Two small cameras look at the Moon from a satellite's nose, and each needs a mount that keeps it square to the nose plate. The camera is a barrel, 15 mm across and 14 long, with an M12 x 0.5 thread 7 mm long on its front. Its lead leaves at the back, through a 6.5 mm hole in the 3 mm plate. Two countersunk M3 x 8 screws come through the plate, 11.5 mm to either side of that hole. The camera weighs 12 g, launch gives 30 g in any direction, and afterwards the mount stands in open sunlight and vacuum. Four a year are required.

Aim matters more than load here: at 30 g the mount and its camera pull with only about 20 N. So I want one stiff block in which the seat, the bore and the lens thread are all cut in one set-up, square to each other. It is milled from 6061-T6.

The camera screws in from behind by its own thread. The front wall is 7 mm thick to use the full thread. Behind it a 16 mm bore, 20 deep, takes the 14 mm barrel and leaves 6 mm for the lead to turn into the plate's hole. That makes the block 27 mm high, with the lens flush at its front.

The M3 threads stand between bore and outside. At 11.5 mm from the middle, a width of 30 mm leaves 2 mm of wall on each side of them. The other width is 32 mm. The screws enter 5 mm, and the holes are blind.

CAD program (CadQuery, mm):

```python
"""Camera housing."""

import math
import cadquery as cq

CAMERA, CAMERA_SCREW, CAMERA_BORE = (30, 32, 27), 11.5, (16, 20)
LENS = 12  # S-mount
PITCH = {2: 0.4, 2.5: 0.45, 3: 0.5, 4: 0.7, 5: 0.8, 6: 1}


def tapped_blind(m, grip):
    """The thread runs two pitches past the screw's tip, and the drill two more."""
    r = (m - PITCH[m]) / 2
    thread = grip + 2 * PITCH[m]
    depth = grip + 4 * PITCH[m]
    tip = depth + r / math.tan(math.radians(59))
    return (
        cq.Workplane("XZ")
        .polyline([(0, 0), (m / 2, 0), (m / 2, thread), (r, thread), (r, depth), (0, tip)])
        .close()
        .revolve(360, (0, 0), (0, 1))
    )


housing = (
    cq.Workplane("XY")
    .box(*CAMERA, centered=(True, True, False))
    .edges("|Z")
    .fillet(2)
    .faces("<Z")
    .workplane(origin=(0, 0, 0))
    .hole(CAMERA_BORE[0], CAMERA_BORE[1])
    .faces(">Z")
    .workplane(origin=(0, 0, 0))
    .hole(LENS)
)

for s in (1, -1):
    housing = housing.cut(tapped_blind(3, 5).translate((s * CAMERA_SCREW, 0, 0)))

result = housing
```
